- Carries the round panel socket into which a wire feeder plugs, on top of a welding robot's elbow.
- Socket: M16 x 1.5 thread, 14 mm long; flange 20.8 mm in diameter and 3 mm thick. Its axis runs level with the roof.
- Roof: flat, with two M4 threads 28 mm apart. The datum is their midpoint, and the socket's axis crosses their line squarely there.
- A hood that covers the lead begins 11 mm behind the threads' line. The socket's tail reaches into it.
- Hood lugs leave 28 mm free to each side of the datum.
- Load: plugging and unplugging by hand, about 100 N along the axis. Yearly need: 300.

The socket has its own thread, so the simplest holder is a solid block tapped M16 x 1.5, with no nut to reach for under the hood. It is milled from acetal plate. The load is only a hand's push, and the quantity does not pay for a mould.

The flange sets the height of the axis. Its radius is 10.4 mm, so I put the axis 11 mm up, which leaves 0.6 mm over the roof. The block is 22 mm high, with 3 mm of material above and below the thread.

A thickness of 15 mm takes the socket's whole 14 mm thread and leaves 3.5 mm to the hood. The two 4.5 mm screw holes run down through the full height, each 3.75 mm from the big thread. At 38 mm long, the block clears the lugs on both sides.

The part in CadQuery (millimetres):

```python
"""Socket block."""

import cadquery as cq

CLEARANCE = {3: 3.4, 4: 4.5, 5: 5.5, 6: 6.6, 8: 9, 10: 11, 12: 14}

TOP_CLAMP_SCREWS = [(-14, 0), (14, 0)]
TOP_CLAMP_WIDTH = 15
TOP_CLAMP_HEIGHT = 22
FEEDER_THREAD = 16

block = (
    cq.Workplane("XY")
    .box(38, TOP_CLAMP_WIDTH, TOP_CLAMP_HEIGHT, centered=(True, True, False))
    .edges("|Y")
    .fillet(1)
    .faces(">Y")
    .workplane(centerOption="CenterOfBoundBox")
    .hole(FEEDER_THREAD)
    .faces(">Z")
    .workplane(centerOption="CenterOfBoundBox")
    .pushPoints(TOP_CLAMP_SCREWS)
    .hole(CLEARANCE[4])
)

result = block
```
